This plate carries the steered drive axle of a small tugger and swings about a crosswise pin 422 mm behind the steering axis, 130 mm above the floor: 1.5 degrees down, 2.2 up. Two arms, welded to its sides, lead to the pin. It lives under a chassis 336 mm wide inside, whose underside is 278 mm up.

From the steering axis: the bearing block has a 60 mm pilot, four M6 screws on 82 mm, and its flange at height 195. Springs of 147 N press down 56 mm ahead, ±76 across, round 12 mm guide necks. The belt motor's M5 screws lie 137 and 177 behind, ±55, and must shift for tension. M6 stop posts and 12 mm switches stand on a 68 mm radius, 116 and 98 degrees from the rear; M4 posts at 69 ahead, and 70 behind, ±92. To lift it, two rollers push up with 520 N each, 111 to 122 mm out, and travel from 199 to 216 behind as they do; their 16 mm shaft crosses 213 behind, at height 245. 300 a year.

The bearing block needs a flat floor, the rollers something to push against high up and further out. One bent channel gives both: 3 mm S355, 206 mm wide, flanges up. Part of each flange, 75 mm long, rises as a tower and turns outward into a lip, its underside at 264.2 mm.

A notch 28 mm wide lets the lifting shaft through each tower and leaves legs of 21 and 26 mm. Even if a roller bears on the narrower leg alone, it bends that to 520 x 15.4 / (21 x 3² / 6) = 254 MPa, under the 355 MPa yield. Raised fully, the lip still clears the chassis.

Laser cutting suits the many openings: a 60.3 mm hole for the pilot, slots with 5 mm of travel for the belt motor, and slots of 19 x 13 mm round the guide necks, since the plate shifts lengthwise as it swings. Three holes are tapped M4. Two larger windows open the floor. Arms welded on, it is powder-coated.

The part in build123d (millimetres):

```python
"""Swing plate."""

import math
from functools import cache
from build123d import *

CHASSIS_Z = 280
STEER_X = -88
SWING_T, SWING_HALF, SWING_Z, SWING_X = 3, 103, 195, (-170, 238)
SWING_EDGE_Z, SWING_SHOULDER_Z = 224, 248
SPRING_X, SPRING_Y = -144, 76
GUIDE_NECK = 12
CAM_X = 125
LIP_Z, LIP_X, LIP_Y = 264.2, (90, 165), 121.5
SHAFT_NOTCH = (28, 224, 108)  # in the swing plate's towers: wide, foot, and its end in the lips
BLOCK_PILOT = 60
BLOCK_PCD = 82
STEER_CENTRES = 156.8
STEER_MOTOR_X = STEER_X + STEER_CENTRES
MOUNT_SCREW = (20, 55)
DOG_R = 68
BUFFER_ANGLE = 116
LIMIT_ANGLE = 98  # the 12 mm switches, from the rear: they trip just past the steering's range of 90 degrees to each side
LOOP_TURNS = (60, -43, 64, -54, 104)  # places along a cable loop over the plate, behind the steering axis; half the distance between the last two helps to place the rear M4 posts
LOOP_CLIP_REACH = 13
LOOP_EXIT = (70, (LOOP_TURNS[-1] - LOOP_TURNS[-2]) / 2)
LOOP_POSTS = [(-69, 0), *((LOOP_EXIT[0], s * (LOOP_EXIT[1] + LOOP_CLIP_REACH)) for s in (-1, 1))]
CLEAR = {3: 3.4, 4: 4.5, 5: 5.5, 6: 6.6, 8: 9}
SIDES = (-1, 1)
Z = Vector(0, 0, 1)


def polar(r, angle):
    return r * math.cos(math.radians(angle)), r * math.sin(math.radians(angle))


def ring_of(d, count=4, start=45):
    return [polar(d / 2, start + 360 * k / count) for k in range(count)]


def outline(corners, plane=Plane.XY):
    """A face through corners (u, v), or (u, v, radius) where they are rounded."""
    with BuildSketch(plane) as sketch:
        Polygon(*[c[:2] for c in corners], align=None)
        for u, v, *radius in corners:
            if radius and radius[0]:
                fillet(sketch.vertices().sort_by_distance((u, v, 0))[0], radius[0])
    return sketch.sketch


def bent(path, t, plane, radii=None):
    """The section of a sheet bent along the centre line path; the inside radii are t unless given."""
    points = [Vector(p) for p in path]
    ways = [(b - a).normalized() for a, b in zip(points, points[1:])]
    left, right = [], []
    for k, p in enumerate(points):
        before, after = ways[max(k - 1, 0)], ways[min(k, len(ways) - 1)]
        across = Z.cross(before + after) / (1 + before.dot(after)) * (t / 2)
        turn = before.cross(after).Z
        r = radii[k - 1] if radii and abs(turn) > 1e-9 else t
        inner, outer = (r, r + t) if abs(turn) > 1e-9 else (0, 0)
        left.append(((p + across).X, (p + across).Y, inner if turn > 0 else outer))
        right.append(((p - across).X, (p - across).Y, outer if turn > 0 else inner))
    return outline(left + right[::-1], plane)


def holes(plane, *groups):
    """A sketch of round holes: groups of (diameter, centres)."""
    with BuildSketch(plane) as sketch:
        for d, centres in groups:
            with Locations(*centres):
                Circle(d / 2)
    return sketch.sketch


SPRINGS_AT = [(SPRING_X, s * SPRING_Y) for s in SIDES]
BLOCK_SCREWS = [(STEER_X + x, y) for x, y in ring_of(BLOCK_PCD)]
MOUNT_SCREWS = [(STEER_MOTOR_X + k * MOUNT_SCREW[0], s * MOUNT_SCREW[1]) for k in SIDES for s in SIDES]
BUFFERS_AT = [(STEER_X + polar(DOG_R, s * BUFFER_ANGLE)[0], polar(DOG_R, s * BUFFER_ANGLE)[1]) for s in SIDES]
LOOP_POSTS_AT = [(STEER_X + x, y) for x, y in LOOP_POSTS]
LIMITS_AT = [(STEER_X + polar(DOG_R, s * LIMIT_ANGLE)[0], polar(DOG_R, s * LIMIT_ANGLE)[1]) for s in SIDES]


@cache
def make_swing_plate():
    """A channel with its flanges up; a tower on each ends in a lip, under which a roller lifts it. x runs rearward from a point 88 mm behind the steering axis, and z = 0 is the floor."""
    half, (front, rear), (notch_w, notch_foot, notch_end) = SWING_T / 2, SWING_X, SHAFT_NOTCH
    side, floor, lip = SWING_HALF - half, SWING_Z + half, LIP_Z + half
    shoulder, tower = SWING_SHOULDER_Z, LIP_X
    profile = [(front, SWING_Z - 1), (rear, SWING_Z - 1), (rear, shoulder, 15), (tower[1], shoulder, 4), (tower[1], CHASSIS_Z), (tower[0], CHASSIS_Z), (tower[0], shoulder, 4), (STEER_X, SWING_EDGE_Z, 30), (front, SWING_EDGE_Z, 8)]
    with BuildPart() as plate:
        extrude(bent([(-LIP_Y, lip), (-side, lip), (-side, floor), (side, floor), (side, lip), (LIP_Y, lip)], SWING_T, Plane.YZ.offset(front)), rear - front)
        extrude(outline(profile, Plane.XZ), LIP_Y + 1, both=True, mode=Mode.INTERSECT)
        with BuildSketch(Plane.XZ), Locations((CAM_X, CHASSIS_Z)):
            RectangleRounded(notch_w, 2 * (CHASSIS_Z - notch_foot), 10)
        extrude(amount=notch_end, both=True, mode=Mode.SUBTRACT)
        with BuildSketch(Plane.XY.offset(SWING_Z)):
            with Locations(*SPRINGS_AT):
                SlotOverall(GUIDE_NECK + 7, GUIDE_NECK + 1)
            with Locations(*MOUNT_SCREWS):
                SlotCenterToCenter(5, CLEAR[5])
            with Locations((165, 0)):
                RectangleRounded(100, 150, 20)
            with Locations((0, 0)):
                RectangleRounded(60, 130, 20)
        extrude(amount=SWING_T, mode=Mode.SUBTRACT)
        extrude(holes(Plane.XY.offset(SWING_Z), (BLOCK_PILOT + 0.3, [(STEER_X, 0)]), (CLEAR[6], BLOCK_SCREWS + BUFFERS_AT), (12.4, LIMITS_AT), (4, LOOP_POSTS_AT)), SWING_T, mode=Mode.SUBTRACT)
    return plate.part


result = make_swing_plate()
```
